A housing for one wheel drive of a field cart, above the tyre. Sizes are from the motor shaft at mid-travel and the gearbox's mounting face.

- Gearmotor: 80 mm across and 150 long, pointing inward, with a 47 mm release knob behind it, 30 mm across, to be reached by hand. Its 16 mm shaft points outward.
- It hangs on a 6 mm plate by four M6 bolts at 78 mm to either side, 17 above and below. Chain wear needs 12 mm of upright travel.
- The supporting leg is in front: two M6 bolts 122.5 mm inward, 34 above and 8 below the shaft, into a wall 142 mm ahead of it.
- Circuit board: 120 x 70 mm, on screws 110 x 60 mm apart, 83 mm behind the shaft.
- Two M16-threaded connectors in the inner wall, 55 and 85 mm behind the shaft.
- The tyre's top is 81 mm below. Chain pull is 875 N at most. A sprocket hood outside the outer wall, on the same four bolts as the motor plate, leads it into a second leg further out.
- Rain and splashes. A lid with a foam gasket, on a rim welded to the walls, closes the top, and a rubber plug closes the way to the knob. The motor plate covers the openings for its bolts, and its O-ring seals round the shaft's.
- 60 a year.

A tray folded from one 2 mm sheet of 5052 needs no tooling, and leaves the top open for fitting. It is 215 x 284 mm and 102 high. Plate, motor and knob take 203 mm of the 211 inside, and the floor clears the tyre by 27 mm.

In the outer wall, four upright slots with 14 mm of travel let the motor plate rise as the chain wears. A window 20 mm wide and 34 high lets the shaft move with it. The release hole is 46 mm, since the 30 mm knob travels 14 mm too.

The front wall has two 8.7 mm holes for clinched M6 nuts, so the leg's bolts need no spanner inside. The floor has four holes for board standoffs and a 4 mm drain.

The corners are left open by 0.5 mm, with 6 mm reliefs at their feet so that the bends don't tear. Sealant closes them. That suits rain and splashes, not a hose.

The part in FreeCAD (millimetres):

```python
"""Left motor box."""

import math

import FreeCAD as App
import Part
from FreeCAD import Vector

M6_CLEAR = 6.6
CLINCH_M6_HOLE = 8.7
STANDOFF_HOLE = 4.2
FRAME_D = 25  # depth of the leg in front
INNER_LEG_X = 277.5
LEG_SCREW_Z = (645, 603)
OUTER_LEG_Y = 170
PLATE_T = 3
MOTOR_FACE_X, MOTOR_Y, MOTOR_MID_Z = 400, OUTER_LEG_Y, 611
MOTOR_PLATE_T = 6
MOTOR_BOLT_Y, MOTOR_BOLT_UP, TENSION = 78, 17, 14  # a new chain leaves 12 of the slots' travel, for 2.2 % of wear
MOTOR_BOLTS = [(a * MOTOR_BOLT_Y, b * MOTOR_BOLT_UP) for a in (-1, 1) for b in (-1, 1)]
SHEET, BEND_R, CORNER_GAP, RELIEF = 2, 2, 0.5, 6
BOX_IN_X, BOX_Z, BOX_TOP_Z = 193, 557, 665
GASKET_SET = 2
BOX_WINDOW_W, DRAIN_D, DRAIN_AT, RELEASE_HOLE = 20, 4, (215, 60), 46
INLET_HOLE = 16.3
INLET_Z = 610
INLET_Y = (225, 255, 285)
BOX_Y, BOX_OUT_X = FRAME_D + PLATE_T, MOTOR_FACE_X + MOTOR_PLATE_T + SHEET
BOX_W, BOX_D, BOX_H = BOX_OUT_X - BOX_IN_X, 2 * (MOTOR_Y - BOX_Y), BOX_TOP_Z - SHEET - GASKET_SET - BOX_Z
BOX_X = (BOX_IN_X + BOX_OUT_X) / 2
WALL_H = BOX_H - SHEET
BOARD_X = 320
BOARD_Y = 253
BOARD_HOLES = [(a * 55, b * 30) for a in (-1, 1) for b in (-1, 1)]
X, Y, Z = Vector(1, 0, 0), Vector(0, 1, 0), Vector(0, 0, 1)


def line(a, b):
    return Part.LineSegment(a, b).toShape()


def arc(a, b, c):
    return Part.Arc(a, b, c).toShape()


def folded(across, length, t=SHEET, r=BEND_R):
    """A sheet along x, folded up into a floor and two walls, across wide outside."""
    x, out = -length / 2, across / 2
    bend = r + t  # outer radius, and height of the bends' centres
    c = out - bend
    k = math.sqrt(0.5)

    def p(y, z):
        return Vector(x, y, z)

    section = Part.Wire([
        line(p(-out, WALL_H), p(-out, bend)),
        arc(p(-out, bend), p(-c - k * bend, bend - k * bend), p(-c, 0)),
        line(p(-c, 0), p(c, 0)),
        arc(p(c, 0), p(c + k * bend, bend - k * bend), p(out, bend)),
        line(p(out, bend), p(out, WALL_H)),
        line(p(out, WALL_H), p(out - t, WALL_H)),
        line(p(out - t, WALL_H), p(out - t, bend)),
        arc(p(out - t, bend), p(c + k * r, bend - k * r), p(c, t)),
        line(p(c, t), p(-c, t)),
        arc(p(-c, t), p(-c - k * r, bend - k * r), p(-out + t, bend)),
        line(p(-out + t, bend), p(-out + t, WALL_H)),
        line(p(-out + t, WALL_H), p(-out, WALL_H)),
    ])
    return Part.Face(section).extrude(X * length)


def upright_slot(x, y, z, wide):
    """A slot through the wall whose outside is at x, with its middle at y and z."""
    r, h = wide / 2, TENSION / 2
    a, b = Vector(x, y - r, z - h), Vector(x, y + r, z - h)
    c, d = Vector(x, y + r, z + h), Vector(x, y - r, z + h)
    wire = Part.Wire([
        arc(a, Vector(x, y, z - h - r), b),
        line(b, c),
        arc(c, Vector(x, y, z + h + r), d),
        line(d, a),
    ])
    return Part.Face(wire).extrude(X * -SHEET)


def box_holes(side):
    """Holes of a motor box by face: (u, v, diameter), with u along +x outward or +y, and v along +y or up from the floor's underside."""
    return {
        "floor": [(BOARD_X - BOX_X + u, BOARD_Y - MOTOR_Y + v, STANDOFF_HOLE) for u, v in BOARD_HOLES] + [(DRAIN_AT[0] - BOX_X, DRAIN_AT[1] - MOTOR_Y, DRAIN_D)],
        "front": [(INNER_LEG_X - BOX_X, z - BOX_Z, CLINCH_M6_HOLE) for z in LEG_SCREW_Z],
        "inner": [(y - MOTOR_Y, INLET_Z - BOX_Z, INLET_HOLE) for y in INLET_Y[:3 if side > 0 else 2]] + [(0, MOTOR_MID_Z - BOX_Z, RELEASE_HOLE)],
    }


BOX_SLOTS = [(0, MOTOR_MID_Z - BOX_Z, BOX_WINDOW_W), *[(u, MOTOR_MID_Z + v - BOX_Z, M6_CLEAR) for u, v in MOTOR_BOLTS]]  # upright, in the outer wall


def motor_box(side):
    """A tray whose corner seams are closed with sealant. With its drain it is proof against rain and splashes only.

    The origin is the middle of the floor's underside, 54 below the shaft at mid-travel; z is up, and the front is at -y.
    The gearbox's mounting face is 99.5 from it toward the outer wall, which is at -x in the left box.
    """
    holes = box_holes(side)
    sheets = []
    for angle, across, width in ((0, BOX_D, BOX_W), (90, BOX_W, BOX_D)):
        length = width - 2 * (SHEET + CORNER_GAP)
        pieces = [folded(across, width - 2 * RELIEF)]
        for y in (-across / 2, across / 2 - SHEET):
            pieces.append(Part.makeBox(length, SHEET, WALL_H - RELIEF, Vector(-length / 2, y, RELIEF)))
        sheets += [piece.rotated(Vector(0, 0, 0), Z, angle) for piece in pieces]
    part = sheets[0].multiFuse(sheets[1:]).removeSplitter()

    # origin, directions of u and v, and normal
    faces = {
        "floor": (Vector(0, 0, 0), X, Y, Z),
        "front": (Vector(0, -BOX_D / 2, 0), X, Z, Y),
        "inner": (Vector(-BOX_W / 2, 0, 0), Y, Z, X),
    }
    cutters = []
    for name, (origin, along_u, along_v, normal) in faces.items():
        for u, v, d in holes[name]:
            base = origin + along_u * u + along_v * v - normal * SHEET
            cutters.append(Part.makeCylinder(d / 2, 2 * SHEET, base, normal))
    for u, v, wide in BOX_SLOTS:
        cutters.append(upright_slot(BOX_W / 2, u, v, wide))
    part = part.cut(cutters)
    if side < 0:
        part = part.mirror(Vector(0, 0, 0), X)
    return part


result = motor_box(-1)
Part.show(result)
```
